Two struts of an engine mount end at one corner of a gearbox, and 48 joint pieces a year are needed to gather them there. Both are steel tubes, 38 × 2 mm, that come from the front and aim at one point, one at 3° and the other at 30° below level, with up to 20 kN and 23 kN, pulling or pushing. The steel plate that takes their force is welded to the joint piece. It is 10 mm thick, stands 42 mm behind that point and reaches from 12 mm below it to 104 mm above, with 16 mm bolt heads 33 mm to one side at 4 and 88 mm above; the mount lives outdoors.

The hard part is the narrow angle: the struts are only 27° apart. Tubes run right to the meeting point would cut into each other, and no torch could get between them. So I let a casting do the merging and carry two stubs out to 105 mm. There their 40 mm ends stand 10 mm apart, and each tube can be welded all round. At 83 mm they would touch.

I cast it in steel by lost wax, which forms both hollow ends and the crotch between them in one piece. Each socket is 34 mm wide and 14 mm deep, to match the tube's bore. At 23 kN the thinnest ring of a socket's wall carries 23,000 / 325 = 71 MPa.

Toward the plate the body rises to a face 98 mm tall and 42 mm wide. This spreads the load over most of the plate and stays clear of the bolt heads. A 5 mm radius blends stubs and body.

The part in CadQuery (millimetres):

```python
"""Lower node."""

from math import atan2, degrees
import cadquery as cq

X_GEARBOX = 1742
COVER = 12
MOUNT_PAD = 10
STRUT_D = 38
STRUT_WALL = 2
POST_X = 1248
HEAD_NODE, FOOT_NODE = (POST_X, -273), (POST_X, -498)
LOWER_NODE = (1678, -252)
STUB_LENGTH = 105


def toward(start, end):
    """The turn that points Z from one point (x, z) at another."""
    return cq.Location((0, 0, 0), (0, 1, 0), degrees(atan2(end[0] - start[0], end[1] - start[1])))


PAD_FACE = X_GEARBOX - COVER - MOUNT_PAD
STUB_SOCKET, NODE_HALF = (STRUT_D - 2 * STRUT_WALL, 14), 21

face = PAD_FACE - LOWER_NODE[0]
heart = (
    cq.Workplane("XZ")
    .workplane(offset=-NODE_HALF)
    .polyline([(face, 0), (face, 98), (face - 12, 98), (-8, 22), (-8, -20), (8, -20)])
    .close()
    .extrude(2 * NODE_HALF)
    .edges()
    .filter(lambda e: e.Center().x < face - 1)
    .fillet(5)
)

# The stubs are blended into the node's heart, and hollow at the end where a strut is butt-welded on.
directions = [toward(LOWER_NODE, other) for other in (HEAD_NODE, FOOT_NODE)]
cones = [
    cq.Solid.makeCone(STRUT_D / 2 - 1 - k / 2, STRUT_D / 2 + 1, STUB_LENGTH).moved(direction)
    for k, direction in enumerate(directions)
]
stubs = cq.Workplane("XY").newObject(cones)

# The seams between heart and stubs are the edges that none of them had before
own_edges = cq.Compound.makeCompound(heart.edges().vals() + stubs.edges().vals())
node = (
    heart.union(stubs)
    .edges()
    .filter(lambda e: own_edges.distance(cq.Vertex.makeVertex(*e.positionAt(0.5).toTuple())) > 1e-3)
    .fillet(5)
)

socket = (
    cq.Workplane("XY")
    .cylinder(2 * STUB_SOCKET[1], STUB_SOCKET[0] / 2)
    .edges("%CIRCLE")
    .fillet(6)
)
for direction in directions:
    end = direction * cq.Location((0, 0, STUB_LENGTH))
    node = node.cut(cq.Workplane(obj=socket.val().moved(end)))

result = node
```
